Eight of these hold the two end covers of an electric cylinder to its barrel. The customer's own M8 bolts must land in the same eight places, so each fastener also has to receive one. Measured from the seat under its head:
- Cover: counterbore 13 mm across, rising 25.5 mm to the mounting face; clearance hole 8.5 mm; floor 4.5 mm thick at the front cover, 8.5 at the rear.
- Barrel, aluminium: M8 thread, 25 mm deep, beginning behind that floor.
- Nothing may stand above the mounting face.
- Tightened to 9 Nm from outside; working load 1,250 N each, either way.
- Indoors, 5 to 50 °C.
- 12,000 a year, one type for both ends.

Tapping the head lets the customer's bolt share the screw's place. The head is 11.8 mm across and 25 long, so it ends 0.5 mm below the mounting face.

At 12,000 a year cold heading pays: 23MnB4 is headed, the outside thread rolled, the inside tapped, and the screw zinc plated. The shape has no undercut.

The drive is a twelve-point socket, 8 mm across flats and 5 deep. Made at 8.1, it lets the M8 bolt pass through to the thread behind, which runs to 17 mm and gives 12 mm of grip. Outside the socket's corners 1.2 mm of wall remains.

One 26 mm shank serves both covers. It enters the barrel by 21.5 mm at the front and 17.5 at the rear, both more than twice the thread's diameter in aluminium. At 9 Nm it clamps about 9 / (0.2 × 0.008) = 5.6 kN, well above 1,250 N.

The part in OpenSCAD (millimetres):

```openscad
// Cover screw.

$fn = 96;

rim_edge = 0.3;
thread_edge = 0.7;  // chamfer depth of a thread, in pitches
fit = 0.05;
m8 = 8;
m8_pitch = 1.25;
m8_core = 6.8;
head_d = 11.8;
socket_af = 8;
head_l = 25;
shank_l = 26;
socket_l = 5;
mount_thread_l = 17;
mount_hole_l = 20;

eps = 0.01;

module body() {
    thread_chamfer = thread_edge * m8_pitch;
    rotate_extrude()
        polygon([
            [0, head_l],
            [head_d / 2 - rim_edge, head_l],
            [head_d / 2, head_l - rim_edge],
            [head_d / 2, 0],
            [m8 / 2, 0],
            [m8 / 2, -shank_l + thread_chamfer],
            [m8 / 2 - thread_chamfer, -shank_l],
            [0, -shank_l]
        ]);
}

module socket_section() {
    // twelve points: two hexagons
    for (angle = [0, 30])
        rotate(angle)
            circle(r = (socket_af / 2 + fit) / cos(30), $fn = 6);
}

difference() {
    body();

    translate([0, 0, head_l - socket_l])
        linear_extrude(socket_l + eps)
            socket_section();

    // mounting thread, with its core drilled deeper
    translate([0, 0, head_l - mount_thread_l])
        cylinder(d = m8, h = mount_thread_l + eps);
    translate([0, 0, head_l - mount_hole_l])
        cylinder(d = m8_core, h = mount_hole_l + eps);
}
```
